- Seat between the welded steel base of a panel saw and the 3 m aluminium beam that guides its sliding carriage. The beam must lie on all four seats without being twisted or bent.
- Seats are at 520 and 900 mm to each side of the base's middle, on a deck plate 8 mm thick. The beam's underside is 10 mm above the deck.
- At each seat two M12 bolts come up through 14 mm holes in the deck. They stand 44 mm apart across the beam, 42 and 86 mm from its outer edge. The beam's flat foot ends 107 mm from that edge.
- Load: carriage and board, about 230 kg or 2.3 kN, can stand 964 mm beyond an outer seat. The next seat, 380 mm further in, holds the beam down, so the outer one takes up to 2.3 x 1,344 / 380 = 8.1 kN.
- The beam is aligned sideways before the bolts are tightened.
- 1,200 a year.

A welded deck is never flat enough for a 3 m guide beam. Four small raised pads can be milled to one plane after welding, and the rest of the deck stays as it is.

Each pad is laser-cut from S235, which welds to the deck. It is cut 2 mm over thickness, and the milling takes it down to the 10 mm that the beam's height asks for.

The pad is 60 x 84 mm. Across the beam it ends just inside the flat foot, so the whole face bears. It surrounds both bolts, with 13 mm of metal beyond each hole, so the bolts clamp straight through the pad and don't bend the beam. Pressure is no issue: 8,100 N / 4,700 mm² = 1.7 MPa.

The holes are 14 mm for M12, as in the deck, and leave 1 mm each way for aligning the beam. The corners have a radius of 4 mm.

The model, in build123d:

```python
"""Beam pad.

The origin is on the deck, midway between the two bolts and 64 mm from the beam's outer edge; x runs along the beam.
BEAM_ROWS counts across the saw from the plane of its blade, DECK_Z and BEAM_Z count up from the floor.
"""

from functools import cache
from build123d import *

def both(half, middle=0):
    return middle - half, middle + half


DECK_Z = 630
BEAM_ROWS = (-356, -312)
BEAM_Z = 640
CUT = Mode.SUBTRACT


def frame(u0, u1, v0, v1, r=0, mode=Mode.ADD):
    """Sketch: a rectangle between its sides."""
    with Locations(((u0 + u1) / 2, (v0 + v1) / 2)):
        if r:
            RectangleRounded(u1 - u0, v1 - v0, r, mode=mode)
        else:
            Rectangle(u1 - u0, v1 - v0, mode=mode)


def discs(points, d, mode=Mode.ADD):
    with Locations(*points):
        Circle(d / 2, mode=mode)


def holes(points, d):
    discs(points, d, CUT)


def plate(length, width, t, points=(), d=0, r=0, *more):
    """A flat rectangle with holes; more holds further pairs of points and diameter."""
    with BuildPart() as p:
        with BuildSketch():
            frame(*both(length / 2), *both(width / 2), r)
            for pattern in [(points, d)] * bool(points) + list(more):
                holes(*pattern)
        extrude(amount=t)
    return p.part


@cache
def make_beam_pad():
    return plate(60, 84, BEAM_Z - DECK_Z, [(0, y - sum(BEAM_ROWS) / 2) for y in BEAM_ROWS], 14, 4)


result = make_beam_pad()
```
